Lid of a robot vacuum cleaner's dirt bin, holding its filter. Datum: machine centre; y rearward, z down from the top face.

- The bin's rim is at z = 26, from y 52.5 back to radius 162.5; its side walls stand at x ±98 to ±115. A foam strip 1.5 mm thick seals it.
- The machine's ceiling is at z = 7.9.
- Filter and screen: 120 × 56 mm, y 55.8 to 111.8, z 17 to 25.3, gripped by 2 mm foam tape.
- Clean air leaves forward into a gasket round an opening of 100 × 9 mm, z 11 to 20, web 3 mm, centred on x = -2.5.
- Hinges: 2 mm pins at y 49.5, z 26, x ±72, with 10.4 mm between the bin's eyes.
- Bin windows for fastening: x ±18 to ±26, z 29 to 34.5.
- The bin's catch sends a hook 12 × 8 mm up through the lid at y 153.5.
- 1,600 Pa suction; opened by hand. 100,000 a year.

Suction pulls the lid on to its seal with about 0.02 m² × 1,600 Pa = 32 N, so the latches only have to hold it when the fan is off. Two springy legs moulded on the lid are enough.

Each leg is 1.3 mm thick and bends over about 19 mm. To snap in by 1 mm it strains 1.5 × 1.3 × 1 / 19² = 0.5%, which polycarbonate bears for years of use. It also lets the owner see in.

The lid is a 1.8 mm shell with its roof at z = 8.5, just under the ceiling. A wall round the filter holds the foam tape, and four ribs keep the filter 6.7 mm below the roof, so air from its whole face can reach the outlet of 100 × 5.9 mm.

The hook needs a hole, which would leak. I put it and the latches in a pocket walled off from the dirt, outside the seal. The hole fits the hook closely and guides it.

The model, in CadQuery:

```python
"""Bin lid."""

import math
import cadquery as cq

DRAFT = 0.7
SLOPE = math.tan(math.radians(DRAFT))
SIDES = (1, -1)  # left, right
BASE = 70  # the flat underside
RIM_R = 162.5
ROLLER_X = -2.5
BIN = ((98.5, 53), (101, 95), (122, 124.5))  # half of its outline
BIN_WALL = 1.8
BIN_Z = 26
LID_RIM = 24.9
LID_Z = 8.5
HINGE, HINGE_X, KNUCKLE_R = (49.5, BIN_Z), 72, 2.6
FILTER = (-60, 60, 55.8, 111.8)
FILTER_Z = 17
FILTER_GAP = 1.5
TAB_X, TAB_Y, TAB_T = (11.5, 18.5, 25.5), 158, 1.3  # latches of the lid: finger pad from, barb from, both to
TAB_Z = (29, 34)
BARB_R = 161.5
POCKET_X, POCKET_WALL, CATCH_PLAY = 27.2, 1.6, 0.4  # room of catch and latches, outside the seal
OUTLET_W, OUTLET_Z = 100, (10.5, 16.4)
CATCH_Y = 148
HOOK_Y = (149.5, 157.5)
HOOK_PLAY = 0.2


def drawn(x0, x1, y0, y1, z0, z1, true=None):
    """A block drawn up from z0 to z1, narrowing by the draft on its way. It has its true size at z0, or at true."""
    grow = 0 if true is None else (true - z0) * SLOPE
    return (
        cq.Workplane("XY", origin=((x0 + x1) / 2, (y0 + y1) / 2, z0))
        .rect(abs(x1 - x0) + 2 * grow, abs(y1 - y0) + 2 * grow)
        .extrude(z1 - z0, taper=DRAFT)
    )


def across(points):
    """A (y, z) outline drawn straight along x."""
    return cq.Workplane("YZ").polyline(points).close().extrude(40, both=True)


def knuckle(side):
    """A hinge eye on a lug that runs down from the front wall's rim."""
    (y, z), x, width = HINGE, side * HINGE_X, 10
    far = z - (KNUCKLE_R - 0.2)
    eye = cq.Workplane("YZ", origin=(x, y, z)).circle(KNUCKLE_R).extrude(width / 2, both=True)
    cheek = cq.Workplane("XY").box(width, KNUCKLE_R + 0.05, z - far, centered=(True, False, False))
    lug = cq.Workplane("XY").box(width, BIN[0][1] + 0.5 - y, LID_RIM - far, centered=(True, False, False))
    return eye.union(cheek.translate((x, y, far))).union(lug.translate((x, y, far)))


def pocket_wall(root, rim):
    """Shuts the room of catch and latches off from the dirt."""
    x, y = POCKET_X + POCKET_WALL, CATCH_Y - CATCH_PLAY
    wall = drawn(-x, x, y - POCKET_WALL, y, root, rim, true=rim)
    for s in SIDES:
        wall = wall.union(drawn(s * POCKET_X, s * x, y - POCKET_WALL, TAB_Y + 0.7, root, rim, true=rim))
    return wall


def filter_frame(root, rim):
    """The wall around the filters, open to the front wall."""
    x0, x1, y0, y1 = FILTER
    out, front, t = FILTER_GAP + 0.75, BIN[0][1] + 0.8, 1.7
    left, right, back = x0 - out, x1 + out, y1 + out
    return (
        drawn(left - t / 2, right + t / 2, back - t / 2, back + t / 2, root, rim)
        .union(drawn(left - t / 2, left + t / 2, front, back + t / 2, root, rim))
        .union(drawn(right - t / 2, right + t / 2, front, back + t / 2, root, rim))
    )


def lid_form(inset):
    top, rim, start = LID_Z + inset, LID_RIM + inset, BIN_Z + 3
    grow = (BASE - BIN_Z) * SLOPE - inset + (start - BIN_Z) * SLOPE
    front, back = BIN[0][1], 180
    form = cq.Workplane("XY")
    # the sides bend outwards, so the outline is made of two trapezoids
    for (xa, ya), (xb, yb) in zip(BIN, BIN[1:]):
        lean = (xb - xa) / (yb - ya)
        near, far = xa + (front - ya) * lean, xa + (back - ya) * lean
        part = (
            cq.Workplane("XY", origin=(0, 0, start))
            .polyline([(-near, front), (near, front), (far, back), (-far, back)])
            .close()
            .offset2D(grow, "intersection")
            .extrude(top - 1 - start, taper=DRAFT)
        )
        form = form.union(part) if form.solids().size() else part
    r = RIM_R - inset
    cone = cq.Solid.makeCone(
        r - (BIN_Z - top) * SLOPE, r - (BIN_Z - rim) * SLOPE, rim - top, cq.Vector(0, 0, top)
    )
    return form.intersect(cq.Workplane(obj=cone))


def lid_outlet():
    y0, y1, r = 20, BIN[0][1] + 3, 1.5
    z0, z1 = OUTLET_Z
    return (
        cq.Workplane("XZ", origin=(ROLLER_X, y0, (z0 + z1) / 2))
        .rect(OUTLET_W - 2 * r, z1 - z0 - 2 * r)
        .offset2D(r + (BIN[0][1] - y0) * SLOPE)
        .extrude(y0 - y1, taper=DRAFT)
    )


def tab_face(z):
    """The outer face of a latch, which leans by the draft."""
    return TAB_Y - (TAB_Z[0] - z) * SLOPE


def latch_recess(side, x0, x1, z):
    """The wall is left off behind a latch, for the finger and for the steel under its barb."""
    side_view = [(tab_face(0), 0), (RIM_R + 20, 0), (RIM_R + 20, z), (tab_face(z), z)]
    return across(side_view).intersect(drawn(side * x0, side * x1, 150, 190, -1, 40, true=z))


def latch(side):
    (pad, barb, end), (catch, tip), root = TAB_X, TAB_Z, LID_Z + 1

    def leg(z):
        return [(tab_face(z), z), (tab_face(z) - TAB_T, z), (tab_face(root) - TAB_T, root), (tab_face(root), root)]

    z0, z1 = root - 1, tip + 1
    cone = cq.Solid.makeCone(
        BARB_R + (catch - z0) * SLOPE, BARB_R + (catch - z1) * SLOPE, z1 - z0, cq.Vector(0, 0, z0)
    )
    hook = (
        across([(tab_face(catch), catch), (BARB_R, catch), (BARB_R, catch + 0.5), *leg(tip)])
        .intersect(drawn(side * barb, side * end, 150, 170, z0, z1, true=catch))
        .intersect(cq.Workplane(obj=cone))
    )
    plate = across(leg(LID_RIM)).intersect(drawn(side * pad, side * end, 150, 170, z0, z1, true=catch))
    return hook.union(plate)


def make_bin_lid():
    """Holds the filters."""
    y0, y1 = FILTER[2:]
    roof, out = LID_Z + 1, FILTER_GAP + 0.75
    lid = lid_form(0).cut(lid_form(BIN_WALL)).union(filter_frame(roof, LID_RIM))
    for x in (-48, -16, 16, 48):
        lid = lid.union(drawn(x - 0.65, x + 0.65, y0 + 8, y1 + out, roof, FILTER_Z))
    lid = lid.union(pocket_wall(roof, LID_RIM))
    for s in SIDES:
        lid = lid.union(knuckle(s))
        lid = lid.cut(latch_recess(s, TAB_X[0] - 1, TAB_X[2] + 1, LID_RIM + 1))
        lid = lid.union(latch(s))
    lid = lid.cut(lid_outlet())
    # the window guides the hook
    window = (
        cq.Workplane("XY", origin=(0, sum(HOOK_Y) / 2, 0))
        .rect(13, HOOK_Y[1] - HOOK_Y[0] + 2 * HOOK_PLAY)
        .extrude(LID_Z + BIN_WALL + 0.5)
    )
    lid = lid.cut(window)
    for s in SIDES:
        lid = lid.cut(cq.Workplane("YZ", origin=(s * HINGE_X, *HINGE)).circle(1.1).extrude(11, both=True))
    return lid


result = make_bin_lid()
```
